Two round rails run fore and aft under a drone and carry its camera mount. A crosspiece is needed at each end of the pair.

- The rails are 10 mm in diameter and 110 mm apart, centre to centre. Each end has an M3 thread on its axis.
- The crosspiece keeps the rails parallel and stops them from turning.
- The rails sit in rubber grommets with 16 mm flanges. If the clamps on a rail slip, the crosspiece must stop it from sliding out through its grommet.
- Load: up to 15 N along one rail when the aircraft leans.
- It is in the open air, in dry weather, where people handle the aircraft.
- Quantity: 240 a year.

Two screw points and a light load call for a flat strip, and 2 mm phenolic laminate is enough for 15 N. Routing cuts it complete, holes included.

The ends matter more than the middle. Each is a round eye of 19 mm, larger than the grommet's 16 mm flange, so a slipping rail brings the eye up against the rubber and goes no further. A strip ending at the rail's own 10 mm would give the rubber little to bear on. Between the eyes the bar narrows to 14 mm, and 10 mm radii blend the two widths, which leaves no sharp inner corner to start a crack or catch a hand.

The two 3.2 mm holes are 110 mm apart and set the rails' spacing directly. The bar is symmetrical, so it fits either end and either way round.

The part in CadQuery (millimetres):

```python
"""Rail bar."""

import cadquery as cq

SHEET = 2
CLEAR = {2: 2.2, 2.5: 2.7, 3: 3.2, 4: 4.3}
RAIL_Y = 55

ends = [(RAIL_Y, 0), (-RAIL_Y, 0)]

result = (
    cq.Workplane("XY")
    .rect(2 * RAIL_Y, 14)
    .extrude(SHEET)
    .pushPoints(ends)
    .circle(9.5)
    .extrude(SHEET)
    .edges("|Z")
    .filter(lambda e: abs(e.Center().y) > 1)
    .fillet(10)
    .faces(">Z")
    .workplane(origin=(0, 0, 0))
    .pushPoints(ends)
    .hole(CLEAR[3])
)
```
